Cultures in a 37 °C glove box give off water, which must settle on one cold surface in its back wall, cooled from behind by a fan with room air at 20 °C. The surface closes a window from the outer face of the 10 mm acrylic wall: from the datum at its centre, the window reaches 80 mm up and 80 mm to each side, and its sill falls from 60 mm down at the sides to 91 mm at the middle. On the centreline sit a drain elbow, 88 mm down, with a 6.5 mm bore and an M10 stud 5 mm long, and an M4 earth terminal, 102 mm up; the fan's screws begin 13 mm behind the wall, and 100 are needed a year.

Water condenses only where heat gets out. Across 10 mm of acrylic the resistance is 0.010 / 0.19 = 0.05 m²K/W; across 6 mm of aluminium it is 0.006 / 138 = 0.00004. So the window gets an aluminium plate, laser cut and tapped; alloy 5052 stands up to the constant wet.

At 200 x 230 mm it overlaps the window by 20 mm at the sides, 35 mm above and about 24 mm below, which gives sealant a broad land. The 6 mm thickness takes the whole 5 mm drain stud and leaves 7 mm to the fan's screws.

The drain thread sits 88 mm down, so the bottom of the elbow's bore, 3.25 mm lower, is level with the sill and little water stays behind. The earth thread lies 20 mm above the window, over solid wall, and so cannot leak. A serrated washer under the earth lug bites through the oxide, which insulates.

CAD program (CadQuery, mm):

```python
"""Condenser."""

import cadquery as cq

CONDENSER_T = 6
CONDENSER_EARTH = 102
DRAIN_DROP = 88
WIDE_THREAD = 10

result = (
    cq.Workplane("XY")
    .rect(200, 230)
    .extrude(CONDENSER_T)
    .edges("|Z")
    .fillet(6)
    .cut(cq.Workplane("XY").center(0, CONDENSER_EARTH).circle(4 / 2).extrude(CONDENSER_T))  # earth screw, clear of the window
    .cut(cq.Workplane("XY").center(0, -DRAIN_DROP).circle(WIDE_THREAD / 2).extrude(CONDENSER_T))
)
```
